- Turns a flat conveyor belt round at its undriven end.
- Belt: elastic polyurethane, 40 wide and 1 thick. It runs at about 200 mm/s, just clear of a bed whose top is 7 above the roller's axis.
- Measured from the belt's middle, the side bars' inner faces are at ±21 and their outer faces at ±29. Nothing may stand out beyond them.
- Each bar holds a 688 ball bearing (8 × 16 × 5), flush with its inner face. The bearings' inner rings must locate the roller endways.
- Load: 225 N across the axis, if both strands carry the drive's peak pull of 112 N.
- Indoors, dry, no lubrication of the belt.
- Quantity: 60 a year.

With the bed's top 7 above the axis, a radius of 8 carries the belt 1 mm clear of it. Ø16 is a stock bar size, so I take bright bar in stainless 303 and leave its surface as the middle of the belt face. Only the tapers and the ends are turned, in a collet, which keeps them true to the outside. A tube with pressed-in ends would be lighter, but has three pieces to align.

A plain cylinder doesn't centre a flat belt, which wanders until an edge rubs on a side bar, 1 mm away. So the barrel has a crown: the middle 20 stays at Ø16 with the bar's own surface, and the last 10 at each end taper to Ø15.4. The belt's edges still run 0.7 clear of the bed. The crown centres the belt only at this end, so I ask the designer of the drive roller, 880 away, for the same one.

The barrel is 40 long, as wide as the belt. Next to it a collar of Ø10, 1 mm wide at each end, meets the bearing's inner ring at 21 and keeps the barrel off the outer ring. The journals are Ø8.008 for a light press fit. They end at 27, so they pass the bearing by 1 and stay 2 inside the bar's outer face.

Each bearing takes 112 N, 2.5 mm from the collar: 112 × 2.5/50 = 5.6 N/mm² in the journal. Strength decides nothing here.

The part in CadQuery (millimetres):

```python
"""Idler roller."""

import cadquery as cq

PRESS = 0.008
BELT_WIDTH = 40
ROLLER = 16
ROLLER_MIDDLE, ROLLER_EDGE = 20, 15.4  # the crown: length of the plain middle, and the diameter to which the ends taper
ROLLER_BEARING = (8, 16, 5)

r, journal, half = ROLLER / 2, (ROLLER_BEARING[0] + PRESS) / 2, BELT_WIDTH / 2
middle, edge = ROLLER_MIDDLE / 2, ROLLER_EDGE / 2
end = half + 1 + ROLLER_BEARING[2] + 1

result = (
    cq.Workplane("XZ")
    .polyline([
        (0, -end), (journal - 0.3, -end), (journal, 0.3 - end),
        (journal, -half - 1), (journal + 1, -half - 1), (journal + 1, -half),
        (edge, -half), (r, -middle), (r, middle), (edge, half),
        (journal + 1, half), (journal + 1, half + 1), (journal, half + 1),
        (journal, end - 0.3), (journal - 0.3, end), (0, end),
    ])
    .close()
    .revolve(360, (0, 0, 0), (0, 1, 0))
)
```
